Close the back of a camera housing that lives outdoors and is opened whenever a camera is changed.

The housing is an aluminium extrusion, 104 wide and 126 high, with large rounded outer corners and a 3 mm wall. Measured from its flat inner side and from mid-height, M3 threads 12 deep stand in its end at (8, ±55) and (85, ±46). A 2 mm rubber gasket goes between, squeezed to 1.6.

Two things are mounted here: an M12 × 1.5 membrane vent with an 8 mm thread and a 4 mm nut, and a stick-on desiccant case, 50 × 30 × 12. Inside, 30 below mid-height, lies the camera's sled, a 2 mm sheet across nearly the whole width that ends 3 short of the housing's end. The housing must not draw in water when it cools in rain.

Each robot has a left and a right housing, mirrored. 200 a year.

The cap must press a gasket evenly with only four small screws, so it needs stiffness more than strength. I mill it from 8 mm 6061-T6 plate, inside first.

A pocket 4 mm deep leaves a rim 5 mm wide, which covers the extrusion's 3 mm wall and gives the gasket a broad seat. The 4 mm floor also suits the vent: floor and nut together take up its 8 mm thread. The vent sits in a 12.5 mm hole at the middle, and leaves room for the desiccant above it. Below it the case would hit the sled: it reaches 12 − 4 − 1.6 = 6.4 mm into the housing, and the sled ends at 3 mm.

Solid bosses stay round the screws. The M3 heads are sunk 3.5 mm, with 4.5 mm of metal beneath them. The outer edge has a 2 mm chamfer.

Everything is symmetrical about mid-height, so the cap, turned upside down, fits the other housing, and a yard needs only one spare. Its desiccant is stuck on only when it is known which way up the cap goes.

CAD program (CadQuery, mm):

```python
"""Rear cap."""

import cadquery as cq

CLEAR = {3: 3.4, 4: 4.5, 5: 5.5, 6: 6.6, 8: 9}
COUNTERBORE = {3: (6.5, 3.5), 4: (8, 4.5), 5: (10, 5.5), 6: (11, 6.5)}  # across, deep
POD_W = 104
POD_H = 126
POD_CORNERS = [((0, POD_H / 2), 8), ((55, POD_H / 2), 60), ((93, 53), 16), ((POD_W, 34), 24)]  # corner, radius
POD_SCREWS = [(x, s * y) for x, y in ((8, 55), (85, 46)) for s in (1, -1)]
CAP_RIM = 5
CAP_CHAMFER = 2
REAR_CAP_T = 8
REAR_POCKET = 4
POD_VENT_AT = (POD_W / 2, 0)


def outline(corners):
    """A polygon from (point, corner radius)."""
    points = [p for p, _ in corners]
    sketch = cq.Sketch().polygon(points + points[:1])
    for p, radius in corners:
        if radius:
            sketch = sketch.reset().vertices(cq.selectors.NearestToPointSelector((*p, 0))).fillet(radius)
    return sketch.reset()


def pod_outline():
    return outline([((x, -y), r) for (x, y), r in POD_CORNERS] + POD_CORNERS[::-1])


def pod_room(wall):
    """The outline inside a wall, round the four screw bosses."""
    (x1, y1), (x2, y2), boss = POD_SCREWS[0], POD_SCREWS[2], 5.5
    top = POD_H / 2 - wall
    upper = [((wall, y1 - boss), 3.2), ((x1 + boss, y1 - boss), 4), ((x1 + boss, top), 3.2), ((55, top), 50), ((x2 - boss, top - 6.6), 3.2),
             ((x2 - boss, y2 - boss), 5), ((POD_W - wall - 4.4, y2 - boss), 3.2), ((POD_W - wall, 33), 20)]
    return outline([((x, -y), r) for (x, y), r in upper] + upper[::-1])


def pod_cap(t, pocket):
    room = cq.Workplane("XY").placeSketch(pod_room(CAP_RIM)).extrude(pocket)
    return (
        cq.Workplane("XY")
        .placeSketch(pod_outline())
        .extrude(t)
        .faces(">Z")
        .edges()
        .chamfer(CAP_CHAMFER)
        .cut(room)
        .faces(">Z")
        .workplane(origin=(0, 0, t))
        .pushPoints(POD_SCREWS)
        .cboreHole(CLEAR[3], *COUNTERBORE[3])
    )


cap = (
    pod_cap(REAR_CAP_T, REAR_POCKET)
    .faces(">Z")
    .workplane(origin=(0, 0, REAR_CAP_T))
    .pushPoints([POD_VENT_AT])
    .hole(12.5)  # for the membrane vent
)

result = cap
```
